The core of the plug that joins a crawler to its tether. Distances count from the socket's end face, positive toward the tether.

- Socket: 17 mm bore from 0 to -6, then a D-shaped bore of 16.6 mm, its flat 7.05 mm from the axis, with its floor at -16.3.
- Contact insert: 12 mm across, 8 mm long, its front at -16. Six wires run back from it.
- Locking nut, put on from the rear: M24 × 3 thread from -8 to 0, 20.75 mm at its crests, bore 24.4 mm up to +6, then a shoulder and an 18.1 mm bore up to +31. It must turn freely and press the plug home.
- Rear sleeve: bore 18.5 mm from +31.3 to +35.7, then an M18 × 1.5 thread to +47.5.
- Tether anchor: 16.3 mm across, pressed forward by the sleeve against a face at +50. One half of it reaches 2 mm further forward, to stop it turning.
- Pull 500 N; watertight at 8 m.

All the diameters are concentric, so this is a turned piece, with only the key and the half lap milled. Stainless 304 suits the wet.

A flange of 20.6 mm, from 0 to +6, is the heart of it. Its front seats on the socket, and the nut's shoulder presses on its back. The nose stops 0.3 mm off the socket's floor, so the flange alone decides the depth. A flat 7 mm from the axis forms the key and still leaves 1 mm of wall beside the insert.

One O-ring sits in a groove of 14.5 mm inside the 17 mm bore, squeezed about 17%. A second lies in the thread's 16.1 mm run-out, under the sleeve. With the 10 mm wire bore, that neck is the thinnest loaded section: 125 mm², or 4 MPa at 500 N.

At the rear, half of the end is cut away for the anchor. The cut is 0.3 mm deeper than the anchor reaches, so the anchor bears on one face only.

The model, in CadQuery:

```python
"""Plug body. The socket's end face lies at z = 60, and +z points toward the tether. The flat on its nose is the key. The sleeve clamps the anchor cup to its rear end; the floor of the half lap stands clear."""

import cadquery as cq

SEAT_RELIEF = 0.3  # of two faces that could bear, one stands back so far
PLUG_TIP = 44
KEY_END = 54
KEY_D = 16.5
KEY_FLAT = 7
PLUG_END = 110
SLEEVE_THREAD = (95.5, 105)
ANCHOR_LAP = 2
ANCHOR_FRONT = PLUG_END - ANCHOR_LAP
PLUG_BODY = [(12, PLUG_TIP), (16.95 - 2 * 0.5, PLUG_TIP), (16.95, PLUG_TIP + 0.5), (16.95, 55.5), (14.5, 55.5), (14.5, 57.5), (16.95, 57.5), (16.95, 60), (20.6, 60), (20.6, 66), (18, 66), (18, 92.5), (16.1, 92.5),
             (16.1, SLEEVE_THREAD[0]), (18, SLEEVE_THREAD[0]), (18, SLEEVE_THREAD[1] - 1), (18 - 2 * 1, SLEEVE_THREAD[1]), (15.8, SLEEVE_THREAD[1]),
             (15.8, PLUG_END - 0.3), (15.8 - 2 * 0.3, PLUG_END), (10 + 2 * 0.5, PLUG_END), (10, PLUG_END - 0.5),
             (10, PLUG_TIP + 8), (12, PLUG_TIP + 8)]


def at_z(z):
    return cq.Workplane("XY", origin=(0, 0, z))


def turned(profile):
    """A turned profile of (diameter, z), revolved about z."""
    return cq.Workplane("XZ").polyline([(d / 2, z) for d, z in profile]).close().revolve(360, (0, 0), (0, 1))


def flatted(d, flat, z, height, corner):
    """A round with one flat, which lies "flat" from the axis toward +y."""
    return (
        at_z(z).circle(d / 2).extrude(height)
        .cut(at_z(z).center(0, flat + d / 2).rect(d, d).extrude(height))
        .edges("|Z and >Y").fillet(corner)
    )


key_length = KEY_END + 0.2 - PLUG_TIP
around_key = at_z(PLUG_TIP).circle(10).extrude(key_length).cut(flatted(KEY_D, KEY_FLAT, PLUG_TIP, key_length, 2.6))
half_lap = (
    at_z(ANCHOR_FRONT - SEAT_RELIEF)
    .moveTo(-9, -0.05).lineTo(9, -0.05).lineTo(9, 9).lineTo(-9, 9).close()
    .extrude(ANCHOR_LAP + SEAT_RELIEF)
)

result = turned(PLUG_BODY).cut(around_key).cut(half_lap)
```
